- Lifts one corner of a 45 g toy quadcopter; this one turns clockwise seen from above.
- Thrust: 11.3 g to hover, 17 g at least in a climb. The motor gives 0.95 mN m at 1.4 A and is rated to 26,000 rpm.
- Datum: the motor's front face, on its axis. The shaft is 1.0 mm and stands out 5 mm; a boss 2.5 mm across and 0.5 mm high surrounds it.
- Neighbouring rotor axes are 70 mm away. Up to 7 mm above the face, the camera housing comes no nearer to the axis than 32.5 mm.
- It strikes walls, furniture and fingers. A child fits it by hand and must not confuse it with the anticlockwise one. The frame's arm under it bears one raised dot; the arms of the anticlockwise ones bear two.
- The factory can make edges down to 0.55 mm thick.
- 200,000 a year.

Blades that hit furniture must bend and come back, so I mould them in polypropylene, hub and all.

The diameter is 55 mm: 5 mm clear of the camera housing and 15 mm from the next disc. With 34 mm pitch I expect 20 g at 22,000 rpm, using the motor's full torque. That is to be tested.

The chord peaks at 8.2 mm, 14 mm out, and narrows to the tip. Twist follows the pitch but stops at 30° near the hub. The section is flat below, with a round nose, which is the edge that meets fingers, and 0.95 mm at its thickest, measured along the axis. Its trailing edge is 0.64 mm, measured the same way, which costs some thrust. Square to the blade that edge is 0.63 mm at the tip and 0.55 mm near the hub, where the blade is steepest; that is the thinnest the factory can make. An edge of 0.55 mm along the axis would be only 0.48 mm there.

The 3.8 mm hub has a blind 0.95 mm bore, a press fit over 3.9 mm of shaft including the lead-in. The shaft bottoms with 0.6 mm left above the motor's boss, so nothing rubs. One raised dot on each blade marks the hand.

CAD program (FreeCAD, mm):

```python
"""Propeller CW.

The origin is on the axis, in the plane of the blades, 5.8 mm above the motor's front face.
MOTOR_TOP and PROP_Z are heights above the floor.
"""

import FreeCAD as App
import Part
from FreeCAD import Vector
from math import atan2, cos, pi, radians, sin, sqrt

MOTOR_TOP = 31.9
SHAFT_D, SHAFT_OUT = 1.0, 5
PROP_D, PROP_PITCH, PROP_Z = 55, 34, 37.7
PROP_HUB_D, PROP_HUB_BELOW, PROP_HUB_ABOVE, PROP_HUB_BAND = 3.8, 4.7, 2.1, 1.4
PROP_BORE = SHAFT_D - 0.05  # press fit on the 1 mm shaft
BLADE_CHORDS = [(1, 3.2), (3, 4.3), (6, 6.2), (10, 7.7), (14, 8.2), (18, 7.9), (22, 6.8), (25, 5.2), (26.7, 3.3), (PROP_D / 2, 1.3)]
BLADE_ROOT_ANGLE = 30
BLADE_EDGE, BLADE_THICK = 0.64, 0.95  # a flat-bottomed aerofoil with a round nose; trailing edge and greatest thickness, both measured along the axis; square to the blade the edge is 0.55 at its steepest
BLADE_NOSE = 1  # length of the nose, where the blade is broad
HAND_DOTS = {-1: 1, 1: 2}  # raised dots on each blade and on its arm tell the two hands apart
DOT_D, DOT_H, DOT_PITCH, BLADE_DOT_R = 0.9, 0.2, 1.6, 7


def dot_places(hand):
    """Offsets of the dots that mark that hand."""
    return [(k - (HAND_DOTS[hand] - 1) / 2) * DOT_PITCH for k in range(HAND_DOTS[hand])]


def blade_stations(hand):
    """Radius, half the chord in plan, and rise of the edge on the +y side."""
    out = []
    for r, chord in BLADE_CHORDS:
        angle = min(atan2(PROP_PITCH, 2 * pi * r), radians(BLADE_ROOT_ANGLE))
        out.append((r, chord / 2 * cos(angle), hand * chord / 2 * sin(angle)))
    return out


def propeller(hand):
    edge = Vector(0, 0, BLADE_EDGE / 2)
    sections = []
    for r, half, rise in blade_stations(hand):
        broad = min(1, half / 2.5)
        nose, tail = Vector(r, hand * half, hand * rise), Vector(r, -hand * half, -hand * rise)
        heel = nose + (tail - nose).normalize() * (BLADE_NOSE * broad)
        crown = Vector(0, 0, (BLADE_THICK - BLADE_EDGE) * broad)
        shoulder = heel + edge + crown * 0.5
        back = Part.Arc(tail + edge, Vector(r, 0, 0) + edge + crown, shoulder)
        # the round nose, one smooth curve from the back to the flat bottom
        front = Part.BSplineCurve()
        front.buildFromPolesMultsKnots([shoulder, nose + edge, nose - edge, heel - edge], [3, 1, 3], [0, 1, 2], False, 2)
        flat = Part.makePolygon([heel - edge, tail - edge, tail + edge])
        sections.append(Part.Wire([back.toShape(), front.toShape()] + flat.Edges))
    loft = Part.makeLoft(sections, True, False, False, 8)

    blade = loft
    for offset in dot_places(hand):
        x, y = BLADE_DOT_R + offset, hand * DOT_D
        line = Part.makeLine(Vector(x, y, PROP_HUB_ABOVE * 2), Vector(x, y, -PROP_HUB_ABOVE * 2))
        top = max(v.Z for v in loft.common(line).Vertexes)
        blade = blade.fuse(Part.makeSphere(DOT_D / 2, Vector(x, y, top + DOT_H - DOT_D / 2)))

    r, bore, depth = PROP_HUB_D / 2, PROP_BORE / 2, MOTOR_TOP + SHAFT_OUT - PROP_Z
    outline = Part.makePolygon([Vector(x, 0, z) for x, z in [
        (r - 0.9, PROP_HUB_ABOVE), (0, PROP_HUB_ABOVE), (0, depth), (bore, depth), (bore, 0.4 - PROP_HUB_BELOW), (bore + 0.3, -PROP_HUB_BELOW),
        (r - 0.08, -PROP_HUB_BELOW), (r, -PROP_HUB_BAND), (r, PROP_HUB_BAND)]])
    # rounded shoulder of radius 1
    start, end = Vector(r, 0, PROP_HUB_BAND), Vector(r - 0.9, 0, PROP_HUB_ABOVE)
    chord = end - start
    bulge = 1.0 - sqrt(1.0 - (chord.Length / 2) ** 2)
    middle = (start + end) * 0.5 + Vector(chord.z, 0, -chord.x).normalize() * bulge
    profile = Part.Wire(outline.Edges + [Part.Arc(start, middle, end).toShape()])
    hub = Part.Face(profile).revolve(Vector(0, 0, 0), Vector(0, 0, 1), 360)

    return hub.multiFuse([blade, blade.rotated(Vector(0, 0, 0), Vector(0, 0, 1), 180)]).removeSplitter()


result = propeller(-1)
Part.show(result)
```
